A combat robot's hand stop is a small rotary switch. It needs a long lever, so that a person can work it without reaching in beside the saw. One is needed a year.

From the switch's axis: the spindle ends in an 8 mm square with an M4 thread in its end, and turns 90° between on and off. An index plunger with an M10 × 1 body goes through the lever 34 mm out and locks it at either end. Two fixed stops catch the lever's edge, at 65 mm in the "on" position and at 50 mm in "off"; their grooves are 7 mm wide and keep it from lifting.

The grip should be at least 300 mm out. It is a round knob held by an M3 screw along its own axis, pointing back across the lever's line.

People in a hurry pull hard: allow 200 N at the far end.

Bending decides this lever. A 200 N pull at 322 mm, caught at the "off" stop 50 mm from the axis, gives 200 × 0.272 = 54 N m. A bar 14 mm wide and 6 mm thick has a section modulus of 196 mm³, so it sees 278 MPa. Pulled against the locked plunger, it sees a little more where it leaves the plunger's boss, 41 mm out: 200 × 0.281 = 56 N m, or 287 MPa. That is past the yield of 6061, about 276 MPa, so the lever is cut from 7075-T6, which has room at about 500 MPa. The 6 mm plate also runs freely in the 7 mm grooves.

The outline is laser-cut in one piece. A 28 mm eye surrounds an 8.2 mm square hole for the spindle. At 34 mm the bar swells to a 20 mm boss, so the M10 × 1 thread leaves 5 mm of metal on each side.

The plunger needs a rest position. The one chosen so far has none: it springs in at "on" too, and a person must reach to 34 mm from the axis and pull it before the lever will move, which defeats the long lever. The lock's designer is asked for an M10 × 1 plunger with a rest position, a 5 mm pin and 5 mm of travel, to be fitted before the robot runs; it takes the same thread in the lever. Pull its knob and turn it to free the lever from "off", leave the pin parked out whenever the lever is "on", and let it in only to lock "off". The switch's detent of 1.5 N m then holds "on" against the lever's weight, which asks for under 0.2 N m; a blow that throws the lever over only stops the robot.

At the far end a 20 mm hook turns back 112° and carries the knob. Its M3 thread is tapped into the end of the hook, 11 mm deep, in the middle of the plate's thickness. Paint is masked from the threads.

CAD program (OpenSCAD, mm):

```openscad
// Lever, aluminium 7075-T6.

$fn = 96;
eps = 0.01;

LAMP_NUT = [10, 1, 14, 3];
LEVER_L = 322;
LEVER_W = 14;
LEVER_T = 6;
LEVER_EYE = 28;
LEVER_HOOK = 20;
LEVER_HOOK_ANGLE = -112;
ISOLATOR_SQUARE = 8;
LOCK_R = 34;
LOCK_BOSS = 20;

function polar(r, angle, about = [0, 0]) = about + r * [cos(angle), sin(angle)];

// A drilled hole with its point, going down from the origin; a thread is drawn at its full size.
module blind(d, deep, thread, thread_deep) {
    rotate_extrude()
        polygon([
            [0, -deep - 0.3 * d],
            [d / 2, -deep],
            [d / 2, -thread_deep],
            [thread / 2, -thread_deep],
            [thread / 2, eps],
            [0, eps]
        ]);
}

HOOK_THREAD = [2.5, 14, 3, 11];
HOOK_END = polar(LEVER_HOOK, LEVER_HOOK_ANGLE, [LEVER_L, 0]);

module profile() {
    difference() {
        union() {
            hull()
                for (x = [0, LEVER_L])
                    translate([x, 0])
                        circle(d = LEVER_W);
            translate([LEVER_L, 0])
                rotate(LEVER_HOOK_ANGLE)
                    translate([0, -LEVER_W / 2])
                        square([LEVER_HOOK, LEVER_W]);
            circle(d = LEVER_EYE);
            translate([LOCK_R, 0])
                circle(d = LOCK_BOSS);
        }
        translate([LOCK_R, 0])
            circle(d = LAMP_NUT[0]);  // M10 x 1, for a plunger with a rest position
        square(ISOLATOR_SQUARE + 0.2, center = true);
    }
}

module lever() {
    difference() {
        linear_extrude(LEVER_T)
            profile();
        translate([HOOK_END[0], HOOK_END[1], LEVER_T / 2])
            rotate([0, 90, LEVER_HOOK_ANGLE])
                blind(HOOK_THREAD[0], HOOK_THREAD[1], HOOK_THREAD[2], HOOK_THREAD[3]);
    }
}

lever();
```
